Cover for a robot's backup battery, mounted on the side of the base where people and trolleys pass.

From the centre of its seat, outward:
- It closes on an upright steel disc of 240, over a flat ring gasket, 240 outside and 200 inside, 0.8 thick when squeezed.
- Six M5 screws on a 212 circle, the first at 30°, go into threads 6 deep in the disc. The lowest thread is blocked behind.
- Inside it must clear a battery holder 174 wide, 72 high and 40 deep, whose centre is 8 above the disc's.
- A rating plate may be added later on three M4 threads, at radius 46 and 60°, 90° and 120°. Until then they must stay tight.
- Knocks, splashes, dust. Yearly need: 1,000.

Knocks speak for metal, and the closed round form for a sand casting over a core. A356 fills a 5 mm wall and does not rust. The sides lean inward, so the pattern draws; the rim is faced, for the gasket.

Six lugs stand inside the wall and take the screws, whose heads sink into the outside. The blocked thread sets the lug height. At 23.8, plus 0.8 of gasket, an M5 x 30 enters the disc by 5.4 mm: nearly the full thread, without touching the bottom.

The dome is 79 high at the crown, well over the battery. Three short pillars under the crown thicken it for the M4 threads. Their holes break through to the inside, so screws with thread sealant close them until a rating plate is fitted.

The model, in CadQuery:

```python
"""Dome."""

import cadquery as cq

CLEAR = {5: 5.5}
HEAD_SEAT = {4: 8, 5: 10}

DOME_D = 240
DOME_HIGH = 78
DOME_LUG = 23.8
DOME_BOLTS = 212
DOME_CROWN, DOME_SCREWS, DOME_SCREWS_AT = 64, (46, 60, 60, 3), 72  # they blank the holes for a rating plate


def spun(profile):
    """A solid of revolution about Z; the profile's corners are (r, z) or (r, z, radius)."""
    points = [p[:2] for p in profile]
    face = cq.Sketch().polygon(points + points[:1])
    for x, z, radius in [p for p in profile if len(p) == 3]:
        face = face.reset().vertices(cq.selectors.NearestToPointSelector((x, z, 0))).fillet(radius)
    return cq.Workplane("XZ").placeSketch(face.reset()).revolve(360, (0, 0, 0), (0, 1, 0))


r = DOME_D / 2
skin = spun([(0, -2), (r, -2), (r - 2, 42, 34), (42, DOME_HIGH, 110), (0, DOME_HIGH)])
crown = (
    cq.Workplane("XY", origin=(0, 0, DOME_HIGH - 3))
    .circle(DOME_CROWN / 2)
    .extrude(4, taper=20)
    .faces(">Z")
    .edges()
    .fillet(1)
)

room = spun([(0, -22), (r - 6, -22), (r - 5, -2), (r - 7, 39, 29), (41, DOME_HIGH - 5, 105), (0, DOME_HIGH - 5)])
lugs = (
    cq.Workplane("XY", origin=(0, 0, -2))
    .polarArray(DOME_BOLTS / 2 + 8, 30, 360, 6)
    .slot2D(30, 14)
    .extrude(72)
)
screw_lugs = (
    cq.Workplane("XY", origin=(0, 0, DOME_SCREWS_AT - 8))
    .polarArray(*DOME_SCREWS)
    .circle(6)
    .extrude(DOME_HIGH - DOME_SCREWS_AT + 8)
)
dome = skin.union(crown).cut(room.cut(lugs).cut(screw_lugs))

# Mills the stock off the rim
dome = dome.cut(cq.Workplane("XY").circle((DOME_D + 10) / 2).extrude(-3))

# Clearance holes for screws, under counterbores
bolts = cq.Workplane("XY", origin=(0, 0, DOME_LUG)).polarArray(DOME_BOLTS / 2, 30, 360, 6)
dome = dome.cut(bolts.circle(HEAD_SEAT[5] / 2).extrude(26))
dome = dome.cut(bolts.circle(CLEAR[5] / 2).extrude(-DOME_LUG - 0.5))

# Spotfaced and tapped holes for the rating plate
screws = cq.Workplane("XY", origin=(0, 0, DOME_SCREWS_AT)).polarArray(*DOME_SCREWS)
dome = dome.cut(screws.circle(HEAD_SEAT[4] / 2).extrude(5))
dome = dome.cut(screws.circle(4 / 2).extrude(-10))

result = dome
```
